Installers read the wire colour code from this piece while they wire a small data jack. It also covers two snap windows and ties the jack's tray to the terminal block inside it.

Datum: the tray's rear face and underside, in mm.
- The tray's sides are flat, 16.3 apart, with rear corners of radius 0.3. Its lower edges are rounded up to a height of 0.9.
- A collar stands out 0.05 from each side, 16.9 forward of the rear.
- The block's ledge starts at height 11.3, flush with the sides. The block's rear face is flush with the tray's.
- Windows in both sides: 1.55 to 3.55 forward, 7.45 to 9.75 high.
- A cable leaves through the rear in a channel 5.0 wide with its floor at 8.7. Keep it clear.

The jack is handled by its sides and used indoors. 2,000,000 a year, at a low price.

A printed PET film with adhesive, 0.1 thick, is die-cut flat and wrapped round both rear corners. One strip about 49 long reaches both sides, so each row of wires has its code beside it, and the rear stretch bonds tray and block together.

It runs from height 1.1, just above the rounded lower edges, to 11.3 under the ledge. That covers both windows and the joint below the ledge. The sides end 16.5 forward, 0.4 short of the collar, so the film doesn't ride up on it.

The front corners are rounded to 0.8, because fingers grip the jack there and a square corner would lift first. At the rear a notch starts 5.0 wide at the channel's floor and opens to 5.6 at the top, which leaves the cable's way free.

CAD program (CadQuery, mm):

```python
"""Label."""

import cadquery as cq

FACE_W = 14.5
TRAY_X = 8.15
TRAY_TOP = 11.3
CORNER_R = 0.3
CHANNEL_X = 2.5
CHANNEL_Z = 8.7
LABEL_T, LABEL_Z, LABEL_END, LABEL_R, LABEL_NOTCH_X = 0.1, 1.1, 16.5, 0.8, 2.8

inside = (
    cq.Workplane("XY", origin=(0, LABEL_END, LABEL_Z))
    .rect(2 * TRAY_X, 2 * LABEL_END)
    .extrude(TRAY_TOP - LABEL_Z)
    .edges("|Z")
    .fillet(CORNER_R)
)

# both sides end in rounded corners
sides = (
    cq.Workplane("XY", origin=(0, 0, (LABEL_Z + TRAY_TOP) / 2))
    .box(2 * FACE_W, 2 * LABEL_END, TRAY_TOP - LABEL_Z)
    .edges("|X")
    .fillet(LABEL_R)
)

# notch for the cable
notch = (
    cq.Workplane("XZ")
    .polyline([
        (-CHANNEL_X, CHANNEL_Z),
        (CHANNEL_X, CHANNEL_Z),
        (LABEL_NOTCH_X, TRAY_TOP),
        (-LABEL_NOTCH_X, TRAY_TOP),
    ])
    .close()
    .extrude(LABEL_T)
)

label = (
    cq.Workplane("XY", origin=(0, LABEL_END, LABEL_Z))
    .rect(2 * (TRAY_X + LABEL_T), 2 * (LABEL_END + LABEL_T))
    .extrude(TRAY_TOP - LABEL_Z)
    .edges("|Z")
    .fillet(CORNER_R + LABEL_T)
    .cut(inside)
    .intersect(sides)
    .cut(notch)
)

result = label
```
